Inside a toy robot's stiff, C-shaped hand goes an orange lining that gives grip on accessories of up to 20 g. The hand sits at the end of a servo-driven arm, so every gram counts.

Measure from the wrist along the hand, and from the forearm's axis towards the back of the hand, in mm. The hand is a tray with side walls 1 to 1.4 thick, whose inner faces close in by 0.6° each towards the floor; it is 26 wide outside at the wrist and up to 29 in the middle. Its floor is 14.8 out over the palm, and its rim 9.2 out. The floor curves in to the fingertips, at 49 along. By the wrist, the C's other limb runs to 17 on the far side of the axis, with its floor 3.3 to 3.7 along and its rim 8.3 to 9.3 along. Three grooves in the back part the fingers, one in the middle and one 7 to each side, 2.4 wide at the tips; from 23 along, their undersides stand up to 1.7 into the tray. Two pegs, 3 thick and 3.2 long, stand on the floor at 19 along, 8.8 to each side, with thin keels. A hexagon hole, 8.4 across flats, with two flats square to the hand's length, goes through the hand at 21.5 along and must stay open. Children press the lining in by hand; 120,000 a year.

Grip and low mass pull against each other: the space to fill is about 6 mm deep, and solid rubber there would load the arm. So the liner is a second thin tray, open towards the hand's floor, moulded in TPE.

Its face is 1.4 mm thick and lies at 8.6 mm, 0.6 mm proud of the hand's rim, so that an accessory touches the soft part first. The side walls, 1 to 1.6 mm thick, reach down to the floor and hold the face up. A solid bar across the pegs and a 1.2 mm wall round the hexagon hole support it in the middle.

It stays in by friction. The sides are 0.04 mm over size each, and the holes are 2.95 mm for 3 mm pegs; the keels bite into the bar. No glue is needed.

At the end a lip laps over the fingertips' edges, where the hand closes on things. Three short grooves carry on the gaps between the fingers.

The part in build123d (millimetres):

```python
"""Hand liner."""

import math
from build123d import *

CRUSH = 0.04  # each side of the liner is so much over size
PEG_HOLE = 2.95
HAND_PLAN = [(-2, 13, 0), (22, 15, 200), (52, 12.8, 0), (52, -12.8, 0), (22, -15, 200), (-2, -13, 0)]
HAND_WALL = 1.4
LINER_BED = [(3.3, -17, 0), (3.7, 9.4, 1), (14.3, 14.8, 13.6), (32.8, 14.8, 12.6), (48.6, 0.2, 0)]
LINER_BACK = [(7.5, -17, 0), (8.5, 6.7, 3.8), (14.9, 10, 8.8), (31.3, 10, 8.8), (46.7, -3.9, 0)]
LINER_FACE = [(45.8, -4.9, 0), (30.8, 8.6, 7.4), (15.2, 8.6, 7.4), (9.9, 5.9, 2.4), (8.9, -17, 0)]
FINGERTIPS = [(44.9, -3.65, 0), (49.3, 0.75, 0), (50.5, -0.3, 0.4), (46, -4.8, 0)]
PALM_HOLE, PALM_HEX, LINER_PEGS = (21.5, 0), 8.5, [(19, -8.8), (19, 8.8)]
FINGER_GROOVES, GROOVE_W = [(25, -7), (29, 0), (25, 7)], 2.4


def around(corners):
    """Each corner with the one before and the one after it."""
    return zip(corners[-1:] + corners[:-1], corners, corners[1:] + corners[:1])


def legs(before, corner, after):
    """The two sides that leave a corner, and the tangent of half the angle between them."""
    u, v = (Vector(q[0] - corner[0], q[1] - corner[1]) for q in (before, after))
    return u, v, math.tan(math.radians(u.get_angle(v)) / 2)


def fitted(corners):
    """The outline with each radius cut down to what its sides have room for."""
    want = [c[2] / legs(b, c, a)[2] for b, c, a in around(corners)]
    room = [min(1, *(0.97 * side.length / (w + other or 1) for side, other in zip(legs(*three), (wb, wa)))) for three, (wb, w, wa) in zip(around(corners), around(want))]
    return [(x, y, r * share) for (x, y, r), share in zip(corners, room)]


def inward(corners):
    """For each side, the direction into the outline."""
    turn = math.copysign(1, sum(c[0] * a[1] - a[0] * c[1] for _, c, a in around(corners)))
    return [Vector(c[1] - a[1], a[0] - c[0]).normalized() * turn for _, c, a in around(corners)]


def inset(corners, by):
    """The outline moved inward, by one distance or by one for each side."""
    by, ways, out = by if isinstance(by, list) else [by] * len(corners), inward(corners), []
    for k, (x, y, r) in enumerate(fitted(corners)):
        m, n, d, e = ways[k - 1], ways[k], by[k - 1], by[k]
        move = (m + n) * ((d + e) / 2 / (1 + m.dot(n))) + (m - n) * ((d - e) / 2 / max(1 - m.dot(n), 0.5))
        hollow = legs(corners[k - 1], corners[k], corners[(k + 1) % len(corners)])[1].dot(m) < 0
        out.append((x + move.X, y + move.Y, r and max(r + (d + e) / 2 * (1 if hollow else -1), 0.3)))
    return out


def height(level, x):
    """A level is a height, or (height, slope along X)."""
    return level[0] + level[1] * x if isinstance(level, tuple) else level


def outline(corners, level=0):
    """The closed wire through the corners, rounded."""
    lift, turns = lambda p: Vector(p.X, p.Y, height(level, p.X)), []
    for before, corner, after in around(fitted(corners)):
        u, v, tangent = legs(before, corner, after)
        p, r, u, v = Vector(*corner[:2]), corner[2], u.normalized(), v.normalized()
        turns.append([lift(q) for q in (p + u * (r / tangent), p + (u + v).normalized() * (r * math.hypot(1, 1 / tangent) - r), p + v * (r / tangent))])
    edges = []
    for corner, (_, turn, following) in zip(corners, around(turns)):
        if corner[2]:
            edges.append(Edge.make_three_point_arc(*turn))
        edges.append(Edge.make_line(turn[2], following[0]))
    return Wire(edges)


def box(x0, x1, y0, y1, r=0):
    return [(x0, y0, r), (x1, y0, r), (x1, y1, r), (x0, y1, r)]


def hexagon(centre, across, r=0):
    """Corners on X."""
    return [(centre[0] + across / math.sqrt(3) * math.cos(math.radians(60 * k)), centre[1] + across / math.sqrt(3) * math.sin(math.radians(60 * k)), r) for k in range(6)]


def prism(corners, root, tip, draft=1.0):
    """The outline at height root, drawn to height tip and narrowing by the draft."""
    if not draft:
        return Solid.extrude(Face(outline(corners, root)), (0, 0, tip - root))
    return Solid.make_loft([outline(corners, root), outline(inset(corners, abs(tip - root) * math.tan(math.radians(draft))), tip)], ruled=True)


def turned(profile, at=(0, 0)):
    """A profile (radius, height) revolved about Z."""
    return Pos(*at) * Rot(0, 0, 37) * Solid.revolve(Face(Wire.make_polygon([(r, 0, z) for r, z in profile])), 360, Axis.Z)


def post(at, d, root, tip, draft=0.7):
    """A round post or core pin, d across at its tip."""
    return turned([(0, root), (d / 2 + abs(tip - root) * math.tan(math.radians(draft)), root), (d / 2, tip), (0, tip)], at)


def rib(corners, root, tip, draft=0.7):
    """A rib that has this outline at its tip."""
    return prism(corners, tip, root, -draft)


def across(corners, half):
    """A profile (X, Z) drawn along Y to both sides."""
    return Rot(90, 0, 0) * prism(corners, -half, half, 0)


def bore(at, d, z0, z1):
    return post(at, d, z0, z1, 0)


def under(line, half):
    """All that lies on the palm's side of a line of the hand's profile."""
    (x0, _, _), (x1, z1, _) = line[0], line[-1]
    return across([(x0 - 0.1, -22, 0), *line[1:-1], (x1 + 0.3 * (x1 - line[-2][0]), z1 + 0.3 * (z1 - line[-2][1]), 0), (x1 + 8, -22, 0)], half)


def palm_hole(by=0.0):
    return Pos(*PALM_HOLE) * Rot(0, 0, 30) * prism(hexagon((0, 0), PALM_HEX + 0.2 + 2 * by), 6, 17)


def finger_groove(x, y, by=0.0):
    half = GROOVE_W / 2 + by
    return prism(box(x - by, 56, y - half, y + half, half - 0.05), 0, 17, -2) + prism(box(x - by, 56, y - half, y + half, half - 0.05), 0, -6, 2)


with BuildPart() as hollow:
    add(prism(inset(HAND_PLAN, HAND_WALL + 1.4), LINER_BED[0][1] + HAND_WALL, 20, -0.6))
    add(under(LINER_BACK, 20), mode=Mode.SUBTRACT)
    add([palm_hole(1.2), rib(box(LINER_PEGS[0][0] - 2.5, LINER_PEGS[0][0] + 2.5, -20, 20), 5, 17)], mode=Mode.SUBTRACT)
with BuildPart() as liner:
    add(across(LINER_BED + LINER_FACE, 20))
    add(prism(inset(HAND_PLAN, HAND_WALL - 0.2 - CRUSH), -21, 20, 0.6), mode=Mode.INTERSECT)  # its sides press on the hand's
    add(hollow.part, mode=Mode.SUBTRACT)
    add(across(FINGERTIPS, 20) & prism(inset(HAND_PLAN, 0.1), -6, 20, 0.6))
    add([finger_groove(47.7, y) for _, y in FINGER_GROOVES], mode=Mode.SUBTRACT)
    add([palm_hole(), *(bore(p, PEG_HOLE, LINER_BED[2][1] - 3.3, 17) for p in LINER_PEGS)], mode=Mode.SUBTRACT)

result = liner.part
```
